Front housing of a switch mechanism; it carries the handle hub and the cover lock. Datum: the hub's axis is y, pointing back; x right, z up; the origin lies on the cross shaft behind.

- Mechanism shells: meet it at y = -25, x -22 to 16, z ±49. Their 2 mm side walls have slots at y -22.6 to -20.4, |z| 9 to 15.
- Hub: spigot 13 mm, y -63.2 to -47.2. At ON its lug brings 620 N at 6.9 mm radius.
- Lock slider: 2.9 mm thick, on the front at y = -63.2, moves 4.5 mm in x. Its foot ends at z = -23 and, with a cover open, is pushed down with 1.4 kN at x 3.5 to 9. Its return spring, 5 mm across, ends at x = 6, z = 18.1. Its edges slide at z = -35.5 and 20.7. A peg on it drives the interlock bar through the hood's front; at OFF it stands at x -11.3 to 0.7, z -43.85 to -33.
- Interlock bar: 3.3 × 3.8 mm, leaves to the right at y -54.3 to -51, z -45.3 to -41.5.
- Front cap: two 3.5 mm tapping screws at x -17 and 11, z -43.8; two hooks above at x -14 and 8.

V-0, 10,000 a year.

This is a deep tub with many small seats on its front, which points to an injection moulding in PA6-GF30 V0 with 2 mm walls. The tool opens along y. Slides form the side lugs, the windows for the cap's hooks, the label recess and the hole for the interlock bar.

The lugs reach about 1.1 mm into the shells' slots. The shells close over them, so the rear joint needs no screws. A boss behind the front wall makes the hub bearing 8.5 mm long, with a 13.25 mm bore.

The hub's stop is a block 5.5 mm wide and 4 mm thick, backed by two short ribs. 620 N on its root of 29 mm² is 21 MPa in shear. A second, larger block lies under the slider's foot. There 1.4 kN meets about 15 mm², some 90 MPa, which needs a test. Guides above and below keep the slider straight, and a post seats its spring.

CAD program (FreeCAD, mm):

```python
"""Hood."""

import math
import FreeCAD as App
import Part
from FreeCAD import Vector

DRAFT = 0.6
WALL = 2
THROW = 90
MECH_LEFT, MECH_RIGHT = 22, 16  # from the hub's axis
MECH_W, MECH_MID = MECH_LEFT + MECH_RIGHT, (MECH_RIGHT - MECH_LEFT) / 2
JOINT = -25
HOOD_FRONT = -63
HOOD_TOP = 49
HOOD_LUG = (-22.6, -20.4, 9, 15)
SPIGOT_D = 13
LOCK_TRAVEL = 4.5
LUG_FLANK = 6.4
BAULK = 40
SLIDER, LOCK_PEG = (-19.5, 9, -35.5, 15.3), (-11.3, 0.7, -43.85, -33)
ANVIL_X = 3.5
ANVIL_Z = (-31.5, -23)
LOCK_SPRING = dict(wire=0.6, outer=5, active_coils=10, free_length=22, fitted_length=17)
LOCK_SPRING_AT = (-11, HOOD_FRONT - 2.6, SLIDER[3] + 2.8)
LOCK_POST_X, EAR_TOP = LOCK_SPRING_AT[0] + LOCK_SPRING["fitted_length"], LOCK_SPRING_AT[2] + 2.6
LOCK_BAR = (-57, -51, -45.3, -41.5)
BAR_NECK = -54.3
LIP_Z, LIP_H = 34, 3
CAP_SCREWS = [(MECH_MID + x, -43.8) for x in (-14, 14)]
CAP_HOOKS = (MECH_MID - 11, MECH_MID + 11)
BARB_Y = -53.5
BARB_TIP = -51.3
PILOT_D = 2.9


def pull(x0, x1, z0, z1, y, depth, r=0, draft=DRAFT):
    """Extrudes a rectangle along y, its walls drawn in by the draft."""
    x0, x1 = sorted((x0, x1))
    z0, z1 = sorted((z0, z1))
    root = rect(x0, x1, z0, z1, y, r)
    if not draft:
        return Part.Face(root).extrude(Vector(0, depth, 0))
    d = abs(depth) * math.tan(math.radians(draft))
    end = rect(x0 + d, x1 - d, z0 + d, z1 - d, y + depth, r - d if r else 0)
    return Part.makeLoft([root, end], True, True)


def rect(x0, x1, z0, z1, y, r=0):
    """A rectangular wire across y, with rounded corners if r is given."""
    def p(x, z):
        return Vector(x, y, z)

    if not r:
        return Part.makePolygon([p(x0, z0), p(x1, z0), p(x1, z1), p(x0, z1), p(x0, z0)])
    k = r * (1 - math.sqrt(0.5))
    curves = [
        Part.LineSegment(p(x0 + r, z0), p(x1 - r, z0)),
        Part.Arc(p(x1 - r, z0), p(x1 - k, z0 + k), p(x1, z0 + r)),
        Part.LineSegment(p(x1, z0 + r), p(x1, z1 - r)),
        Part.Arc(p(x1, z1 - r), p(x1 - k, z1 - k), p(x1 - r, z1)),
        Part.LineSegment(p(x1 - r, z1), p(x0 + r, z1)),
        Part.Arc(p(x0 + r, z1), p(x0 + k, z1 - k), p(x0, z1 - r)),
        Part.LineSegment(p(x0, z1 - r), p(x0, z0 + r)),
        Part.Arc(p(x0, z0 + r), p(x0 + k, z0 + k), p(x0 + r, z0)),
    ]
    return Part.Wire([c.toShape() for c in curves])


def box(x0, x1, y0, y1, z0, z1):
    """A box between two corners, in any order."""
    low = Vector(min(x0, x1), min(y0, y1), min(z0, z1))
    return Part.makeBox(abs(x1 - x0), abs(y1 - y0), abs(z1 - z0), low)


def hood_body(inset=0):
    return pull(inset - MECH_LEFT, MECH_RIGHT - inset, inset - HOOD_TOP, HOOD_TOP - inset,
                JOINT, HOOD_FRONT + inset - JOINT, 2.6 - inset)


def hood_openings():
    """A label recess and the windows for the cap's hooks on top; the hole for the interlock bar on the right."""
    label = box(MECH_MID - 5, MECH_MID + 5, -38, -29, HOOD_TOP - 0.9, HOOD_TOP + 1.1)
    openings = [label.makeFillet(0.6, [e for e in label.Edges if e.BoundBox.ZLength > 1])]
    for x in CAP_HOOKS:
        openings.append(box(x - 2, x + 2, BARB_Y - 0.1, BARB_TIP + 0.2, HOOD_TOP - 2.6, HOOD_TOP + 0.4))
    openings.append(box(MECH_RIGHT - 2.6, MECH_RIGHT + 0.4, BAR_NECK - 0.2, LOCK_BAR[1] + 0.2,
                        LOCK_BAR[2] - 0.15, LOCK_BAR[3] + 0.2))
    return openings


def hub_stop(length):
    """The block that the hub's lug meets at ON, backed by two ribs; hood and cap have one each."""
    block = pull(4.5, 10, -LUG_FLANK - length, -LUG_FLANK, HOOD_FRONT, -3)
    gap = pull(6.2, 8.3, -LUG_FLANK - length - 1, -LUG_FLANK - 4, HOOD_FRONT, -3, draft=-DRAFT)
    return block.cut(gap).rotated(Vector(0, 0, 0), Vector(0, -1, 0), BAULK - THROW)


inside = HOOD_FRONT + WALL
along_y = Vector(0, 1, 0)
shell = hood_body().cut(hood_body(WALL))

parts = []
for s in (1, -1):  # ribs run out into lugs, which the shells close over
    wall = MECH_MID + s * (MECH_W / 2 - WALL)
    for up in (1, -1):
        parts.append(pull(wall - s * 2.3, wall + s * 0.8, up * (HOOD_LUG[2] - 0.3), up * (HOOD_LUG[3] + 0.3),
                          inside, JOINT - inside))
        z0, z1 = up * (HOOD_LUG[2] + 0.1), up * (HOOD_LUG[3] - 0.1)
        parts.append(box(wall - s * 1.85, wall - s * 0.15, JOINT - 1, HOOD_LUG[1] - 0.1, z0, z1))
        parts.append(box(wall - s * 0.15, wall + s * 1.15, HOOD_LUG[0] + 0.1, HOOD_LUG[1] - 0.1, z0, z1))
    # lips that locate the cap
    parts.append(box(wall - s * 0.2, wall + s * 1.55, HOOD_FRONT - LIP_H, HOOD_FRONT, -LIP_Z, LIP_Z))

# hub bearing, screw bosses
for d, x, z in [(SPIGOT_D + 4, 0, 0)] + [(7, x, z) for x, z in CAP_SCREWS]:
    parts.append(Part.makeCone(d / 2, d / 2 - 6.5 * math.tan(math.radians(DRAFT)), 6.5,
                               Vector(x, inside, z), along_y))

# guides of the lock slider
parts.append(box(WALL - MECH_LEFT, MECH_RIGHT - WALL, HOOD_FRONT - 3, HOOD_FRONT, EAR_TOP + 0.15, EAR_TOP + 2.9))
for x0, x1 in ((SLIDER[0], LOCK_PEG[0] - 0.8), (LOCK_PEG[1] + LOCK_TRAVEL + 0.9, SLIDER[1] + LOCK_TRAVEL)):
    parts.append(box(x0, x1, HOOD_FRONT - 3, HOOD_FRONT, SLIDER[2] - 2.9, SLIDER[2] - 0.15))

# an anvil backs the slider's shoulder, and a block stops the hub at ON
anvil = pull(ANVIL_X, MECH_RIGHT - WALL, ANVIL_Z[0] + 0.15, ANVIL_Z[1] - 0.15, HOOD_FRONT, -3)
pocket = pull(ANVIL_X + 3, MECH_RIGHT - 2 * WALL, ANVIL_Z[0] + 2, ANVIL_Z[1] - 4, HOOD_FRONT, -3, 0.5, -DRAFT)
parts.append(anvil.cut(pocket))
parts.append(hub_stop(6))

# seat of its spring
parts.append(pull(LOCK_POST_X, LOCK_POST_X + 2, SLIDER[3] + 0.15, EAR_TOP + 1, HOOD_FRONT, -5.2))

hood = shell.multiFuse(parts).removeSplitter()

cuts = [Part.makeCylinder((SPIGOT_D + 0.25) / 2, 9, Vector(0, HOOD_FRONT, 0), along_y)]
for x, z in CAP_SCREWS:
    cuts.append(Part.makeCylinder(PILOT_D / 2, 9, Vector(x, HOOD_FRONT, z), along_y))

# air behind the cap's slots, and ways for its hooks; the slider's peg moves in the lower opening
cuts.append(pull(MECH_MID - 10.5, MECH_MID + 10.5, 24, 38, HOOD_FRONT, WALL, 2, 0))
air = pull(MECH_MID - 9, MECH_MID + 9, -44.5, ANVIL_Z[1], HOOD_FRONT, WALL, 1, 0)
cuts.append(air.cut(pull(ANVIL_X - 1.5, MECH_RIGHT, ANVIL_Z[0] - 0.5, 0, HOOD_FRONT, WALL, 1, 0)))
for x in CAP_HOOKS:
    cuts.append(box(x - 3.4, x + 3.4, HOOD_FRONT, inside, 44, HOOD_TOP - WALL - 0.4))

cuts += hood_openings()

result = hood.cut(cuts).removeSplitter()
Part.show(result)
```
